Inside a servo, a potentiometer with an 8.5 mm square underside, its corners cut off by 1.2 mm, sits 2.3 mm above a control board. Two chips on the board stand about 1 mm high in that gap. Something must keep the two from touching and press the board lightly down onto its supports, through vibration and for the life of the servo. It is fitted to the potentiometer on the bench before the board is soldered on; 100,000 a year.

Soft foam does both jobs: it insulates, and it acts as a spring that forgives differences in chip height. The free gap over the chips is 2.3 − 1 = 1.3 mm, so a 2 mm pad is squeezed by about a third there. Elsewhere it ends 0.3 mm above the board and presses on nothing.

The outline, 6.5×8 mm, covers most of the potentiometer's underside, so both chips find foam above them. Its corners are rounded by 0.5 mm. It is cut from self-adhesive sheet on a steel-rule die, and the adhesive holds it in place while the board is soldered.

CAD program (CadQuery, mm):

```python
"""Insulating pad."""

import cadquery as cq

INSULATOR = (6.5, 8, 2)  # foam, squeezed by a third on the board's two chips: it holds the board on its posts

result = (
    cq.Workplane("XY")
    .box(*INSULATOR, centered=(True, True, False))
    .edges("|Z")
    .fillet(0.5)
)
```
